A quarter turn of a hand lever must move a dividing head's locking pin by 6.6 mm. This shaft joins lever and pin. Sideways sizes are from the pin's centreline.

- Body: a 10 mm bore, entered from the left face at 45.5 mm and ending 8 mm past the centreline.
- Rack on the 10 mm pin: module 0.6, 20 degrees, pitch line 4.38 mm below the shaft's axis. With the pin home, one gap lies 0.45 mm forward of the axis.
- Lever: a separate handle with an M6 stud, 8 mm long, and a 7.5 mm shoulder. Home, it points forward, 19 degrees above level, then swings down. Fingers must clear the body.
- An M8 ball plunger from the front, 20 mm left, ends 3.8 mm from the axis. Its 4.5 mm ball presses with 15 to 30 N. It should keep the shaft in and hold the lever at both ends.
- The pin pushes back with 41 N at most: 20 N m on the spindle is 408 N sideways at the pin, 49 mm out, and the flank of its taper leans 1 in 10. Friction is left out. The spindle also has a clamp of its own.
- 1,500 a year.

Fourteen teeth of module 0.6 have a pitch radius of 4.2 mm, and a quarter turn moves the pin 4.2 x 1.57 = 6.6 mm. A profile shift of 0.3 avoids undercut teeth. It also makes the pinion 9.96 mm across, the same as the shaft, so it slides in through the plain bore. The teeth are 12 mm wide and cover the whole pin. Beside them a 7 mm neck, thinner than the tooth roots, lets the hob run out.

An 8.2 mm groove takes the plunger's nose and keeps the shaft from sliding out. Two conical dimples in the groove hold the lever. They lie 104 degrees apart for a 90 degree swing, so at each end the ball rests on a dimple's edge and presses the lever on against its stop. The ball alone does not hold the pin home against 41 N: its 15 to 30 N act on an arm of 2.4 mm, which gives 15 x 2.4 / 4.2 = 9 N to 30 x 2.4 / 4.2 = 17 N at the pin. Friction must take the rest. At 0.1, for oiled steel, the 408 N give 41 N on the taper and at least as much again in the pin's bore. Chatter can shake that loose, so the spindle must be clamped before cutting.

Outside the body is an 18 mm boss with a cone. The handle's thread is square to the cone, so the handle leans 18 degrees outward and leaves room for fingers. On the bare cone the handle's 7.5 mm shoulder would touch in two spots only and could rock when the lever is pushed. So the thread has a spot face 8 mm across and 1.2 mm deep. Within that width the cone falls away by up to 1.16 mm, so the face is a full circle and the shoulder bears all round. That leaves 8.8 mm of thread for the 8 mm stud.

42CrMo4, hardened, resists wear on the small teeth and under the ball. The shaft is turned, hobbed and ground.

CAD program (build123d, mm):

```python
"""Pinion shaft. z = 0 is the pin's centreline; z points right, and x to the side where the handle stands.
The plunger's nose keeps it in by its groove; the ball, on a dimple's edge, presses the pin home or holds it out."""

from math import acos, cos, degrees, pi, radians, sin, tan
from build123d import *

RUN = 0.04
EDGE = 0.5
COARSE = {3: 0.5, 4: 0.7, 5: 0.8, 6: 1, 8: 1.25, 10: 1.5}  # ISO metric pitches
BACKLASH = 0.06
PRESSURE = radians(20)
PINION_MODULE, PINION_TEETH, PINION_SHIFT, PINION_W = 0.6, 14, 0.3, 12
LIMIT_X = -20
NECK_D = 7
NECK_L = 8
LIMIT_GROOVE = 8.2
INDEX_ANGLE, INDEX_SWING = 19, 90
DIMPLE_D, DIMPLE_PILOT, DIMPLE_DEPTH = 3.6, 1.5, 2
DIMPLE_IN, DIMPLE_OUT = 10, 4  # degrees that each lies past the lever's end
LEVER_D, BOSS_X, CONE_D, CONE_RIM, CONE_L, CONE_ANGLE = 10, -52, 18, 6, 11.5, 18
STUD_D = 6
STUD_TAP = 10
SPOT_D, SPOT_DEPTH = 8, 1.2  # spot face for the handle's 7.5 mm shoulder; it and the thread are measured from the cone
UP = (Align.CENTER, Align.CENTER, Align.MIN)
DOWN = (Align.CENTER, Align.CENTER, Align.MAX)
CUT = Mode.SUBTRACT


def polar(r, angle):
    return r * cos(radians(angle)), r * sin(radians(angle))


def across(x=0, y=0, z=0, angle=0):
    """A frame at (x, y, z) whose own z points along the shaft's x; angle turns it about that."""
    return Pos(x, y, z) * Plane.YZ.location * Rot(0, 0, angle)


def rounds(start, *steps, mode=Mode.ADD):
    """Cylinders along z, end to end; each step is (diameter, where it ends)."""
    for d, end in steps:
        with Locations((0, 0, (start + end) / 2)):
            Cylinder(d / 2, abs(end - start), mode=mode)
        start = end


def tapped(d, depth, pitch=None):
    """A blind thread down from z = 0; its core hole goes two pitches further."""
    pitch = pitch or COARSE[d]
    rounds(1, (d, -depth), (d - pitch, -depth - 2 * pitch), mode=CUT)


def rims(piece, *places):
    """The circular edges at each (diameter, z)."""
    return [e for e in piece.edges().filter_by(GeomType.CIRCLE) for d, z in places
            if abs(2 * e.radius - d) < 0.15 and abs(e.arc_center.Z - z) < 0.01]


def gear_outline(module, teeth, shift):
    """Involute teeth; the first points along x."""
    pitch = module * teeth / 2
    base, root, tip = pitch * cos(PRESSURE), pitch + module * (shift - 1.25), pitch + module * (shift + 1)
    half = (module * (pi / 2 + 2 * shift * tan(PRESSURE)) - BACKLASH) / (2 * pitch) + tan(PRESSURE) - PRESSURE

    def point(tooth, side, r):
        roll = acos(min(1, base / r))
        return polar(r, 360 * tooth / teeth + side * degrees(half - tan(roll) + roll))

    with BuildSketch() as outline:
        with BuildLine():
            for k in range(teeth):
                for side in (-1, 1):
                    Spline(*[point(k, side, root + (tip - root) * i / 5) for i in range(6)])
                RadiusArc(point(k, -1, tip), point(k, 1, tip), -tip)
                RadiusArc(point(k, 1, root), point(k + 1, -1, root), -root)
        make_face()
    return outline.sketch


CONE_END = BOSS_X - CONE_RIM - CONE_L
CONE_END_R = CONE_D / 2 - CONE_L * tan(radians(CONE_ANGLE))
HANDLE_SEAT = Pos((CONE_D / 2 + CONE_END_R) / 2, 0, CONE_END + CONE_L / 2) * Rot(0, 90 + CONE_ANGLE, 0)
DIMPLES = [Rot(0, 0, a - INDEX_ANGLE) * across(NECK_D / 2, 0, LIMIT_X) for a in (-DIMPLE_IN, INDEX_SWING + DIMPLE_OUT)]


def lever_boss():
    with BuildPart() as boss:
        rounds(BOSS_X - CONE_RIM, (CONE_D, BOSS_X))
        with Locations((0, 0, CONE_END)):
            Cone(CONE_END_R, CONE_D / 2, CONE_L, align=UP)
        chamfer(rims(boss, (CONE_D, BOSS_X), (2 * CONE_END_R, CONE_END)), EDGE)
        with Locations(HANDLE_SEAT):
            rounds(1, (SPOT_D, -SPOT_DEPTH), mode=CUT)
            tapped(STUD_D, STUD_TAP)
    return boss.part


with BuildPart() as shaft:
    extrude(gear_outline(PINION_MODULE, PINION_TEETH, PINION_SHIFT), PINION_W / 2, both=True)
    rounds(BOSS_X, (LEVER_D - RUN, LIMIT_X - LIMIT_GROOVE / 2), (NECK_D, LIMIT_X + LIMIT_GROOVE / 2),
           (LEVER_D - RUN, -PINION_W / 2 - NECK_L), (NECK_D, -PINION_W / 2))
    with Locations(*DIMPLES):
        rounds(0, (DIMPLE_PILOT, -DIMPLE_DEPTH), mode=CUT)
        Cone(0, DIMPLE_D / 2, DIMPLE_D / 2, align=DOWN, mode=CUT)
    add(lever_boss())

result = shaft.part
```
